Inside the hollow right toe of a robot figure, a screw from below needs something to bite on. The toe is a 3 mm ABS shell, open at the sole.

- Datum: robot centre on the floor; the figure's right is -x, front is -y. Sole at z 410.
- Outer skin at the sole passes (-161, -262), (-192, -255), (-209, -240), (-219, -222) and (-226, -206). It leans inward 4 to 8 mm over the next 16 mm of height.
- An M5 screw comes up at (-182, -222) and reaches z 420. Its steel sleeve, 8.5 mm across, stands against the part at z 410.
- The torso weighs 4 kg. In a 3 g jolt this point may take 60 N upward.
- The screw is undone for service.
- No fastener may show on the toe.
- 20 a year.

With nothing allowed to show outside, the block is glued in, and its outer face must match a doubly curved shell. Printing in PA12 gives that face directly. It stands 0.2 mm off the ABS for the glue.

The other faces are plain: flat at x -160 and y -206, and 16 mm high from the sole. The glued face is some 90 mm long, or about 1,400 mm². At 60 N that is 0.04 MPa, so the joint is in no danger.

Service rules out a screw cut into the nylon, so the underside has a 6 mm hole for a heat-set M5 insert. It is 10.5 mm deep and leaves room past the screw's tip, with 5.5 mm of nylon above it. The hole's edge is 13 mm from the nearest flat side, so heat and load have solid material all round.

The part in CadQuery (millimetres):

```python
"""Right toe block."""

import math
import cadquery as cq

INSERT_L = {3: 4, 4: 6, 5: 8}
WALL = 3
BOND, TRIM_PLAY = 0.2, 0.08  # glue line; a trimmed edge stands back by this much from a seam
FIGURE_Z = 410
TORSO_SEAM, NECK_TOP = -20, 972
TORSO_ROWS = [(390, 222, 190, 222), (450, 234, 202, 234), (520, 242, 212, 243), (590, 238, 215, 238), (660, 217, 207, 216), (730, 184, 187, 183),
              (800, 147, 158, 147), (870, 116, 124, 115), (920, 101, 103, 101), (955, 97, 97, 97), (990, 97, 97, 97), (1030, 97, 97, 97)]
FOOT_X, FOOT_W, FOOT_H, FOOT_BASE, FOOT_BLEND, FOOT_FULL, FOOT_DRAFT = 161, 82, 122, 385, 12, 2.6, 0.035
FEET = {-1: (115, 151), 1: (90, 125)}  # toes and heels: where the round end starts, and its length
FOOT_SCREWS, FOOT_BLOCK_H = {-1: (182, -222), 1: (194, 176)}, 16


def last_below(values, x):
    """The index of the last of the rising values that is not above x."""
    return sum(v <= x for v in values) - 1


def faired(rows):
    """A natural cubic spline through rows: gives the other columns at any value of the first."""
    xs, n, columns = [r[0] for r in rows], len(rows), []
    for ys in list(zip(*rows))[1:]:
        bend = [0.0] * n
        for _ in range(40):
            for i in range(1, n - 1):
                a, b = xs[i] - xs[i - 1], xs[i + 1] - xs[i]
                bend[i] = (6 * ((ys[i + 1] - ys[i]) / b - (ys[i] - ys[i - 1]) / a) - a * bend[i - 1] - b * bend[i + 1]) / (2 * (a + b))
        columns.append((ys, bend))
    known = {}

    def at(x):
        if x not in known:
            i = min(max(last_below(xs, x), 0), n - 2)
            h = xs[i + 1] - xs[i]
            t = (x - xs[i]) / h
            known[x] = [(1 - t) * y[i] + t * y[i + 1] - h * h * t * (1 - t) * ((2 - t) * m[i] + (1 + t) * m[i + 1]) / 6 for y, m in columns]
        return known[x]
    return at


torso_row = faired(TORSO_ROWS)


def off_torso(x, y, z):
    """About how far a point of the +x half lies outside the pear and its feet, which a fillet joins."""
    side, deep = (-1, TORSO_SEAM - y) if y < TORSO_SEAM else (1, y - TORSO_SEAM)

    def pear(height):
        row = torso_row(height)
        return math.hypot(x / row[0], deep / row[1 if side < 0 else 2])
    belly = (pear(z) - 1) / math.hypot(pear(z) / math.hypot(x, deep), pear(z + 0.5) - pear(z - 0.5))
    start, length = FEET[side]
    across, along = abs(x - FOOT_X) / (FOOT_W - FOOT_DRAFT * deep), max(side * y - start, 0) / length
    foot = FOOT_W * (math.hypot((across ** FOOT_FULL + along ** FOOT_FULL) ** (1 / FOOT_FULL), max(z - FOOT_BASE, 0) / (FOOT_H - 2 * FOOT_DRAFT * deep)) - 1)
    return min(belly, foot) - max(2 * FOOT_BLEND - abs(belly - foot), 0) ** 3 / (24 * FOOT_BLEND ** 2)


def on_torso(start, way, inset=0.0):
    """Where a ray from inside meets the torso's skin, or a face inset from it."""
    lo, hi = 20, 320
    while hi - lo > 0.005:
        r = (lo + hi) / 2
        p = [s + r * w for s, w in zip(start, way)]
        off = off_torso(*p)
        if inset and abs(off) < 25:
            off /= max(math.hypot(*(off_torso(*(c + 0.25 * (i == k) for i, c in enumerate(p))) - off for k in range(3))) / 0.25, 0.5)
        lo, hi = (lo, r) if off + inset > 0 else (r, hi)
    return cq.Vector(*p)


def torso_curve(z, side, inset, count=36):
    """Half of the torso's outline at height z, from seam to seam."""
    def point(angle):
        return on_torso((pivot, TORSO_SEAM, z), (math.cos(angle), side * math.sin(angle), 0), inset)
    pivot, deep = torso_row(z)[0] / 2, abs(on_torso((0, TORSO_SEAM, z), (0, side, 0), inset).y - TORSO_SEAM)
    step = math.atan2(deep, -pivot) / 60
    fine = [point(k * step) for k in range(61)]
    run = [0]
    for a, b in zip(fine, fine[1:]):
        run.append(run[-1] + (b - a).Length)
    half = [fine[0]]
    for k in range(1, count):
        s = run[-1] * k / count
        i = last_below(run, s)
        half.append(point(step * (i + (s - run[i]) / (run[i + 1] - run[i]))))
    half.append(fine[-1])
    points = half + [cq.Vector(-p.x, p.y, z) for p in half[-2::-1]]
    return cq.Edge.makeSpline(points, parameters=[float(k) for k in range(len(points))])


def torso_half(side, inset=0.0):
    """The solid front (-1) or back (1) of the torso with its feet, run on past seam, sole and neck; with an inset, the room inside it."""
    low, high, levels = FIGURE_Z - 10 - 4 * inset, NECK_TOP + 36 + 4 * inset, [0]
    while levels[-1] < high - low:
        levels.append(levels[-1] + min(max(6 + (levels[-1] - 125) / 6, 6), 22))
    sections = []
    for level in levels:
        curve = torso_curve(low + level * (high - low) / levels[-1], side, inset)
        a, b, flare = curve.startPoint(), curve.endPoint(), cq.Vector(1, -side * (12 + inset), 0)
        c, d = b + cq.Vector(-flare.x, flare.y, 0), a + flare
        sections.append(cq.Wire.assembleEdges([curve, cq.Edge.makeLine(b, c), cq.Edge.makeLine(c, d), cq.Edge.makeLine(d, a)]))
    return cq.Solid.makeLoft(sections)


def insert_hole(d, origin):
    """The hole for a heat-set insert, with room under it for the screw's tip."""
    return cq.Workplane("XY", origin=origin).circle((d + 1) / 2).extrude(INSERT_L[d] + 2.5)


def block(x0, x1, y0, y1, z0, z1):
    return cq.Workplane("XY", origin=(x0, y0, z0)).box(x1 - x0, y1 - y0, z1 - z0, centered=False)


def foot_block(end):
    """Bonded into a toe (-1) or heel (1); takes the screw from below."""
    x, y = FOOT_SCREWS[end]
    room = torso_half(end, WALL + BOND).translate(cq.Vector(0, end * TRIM_PLAY, 0))
    return (
        block(x - 22, 260, *sorted((y - end * 16, end * 290)), FIGURE_Z, FIGURE_Z + FOOT_BLOCK_H)
        .intersect(cq.Workplane(obj=room))
        .cut(insert_hole(5, (x, y, FIGURE_Z)))
    )


result = foot_block(-1).mirror("YZ")
```
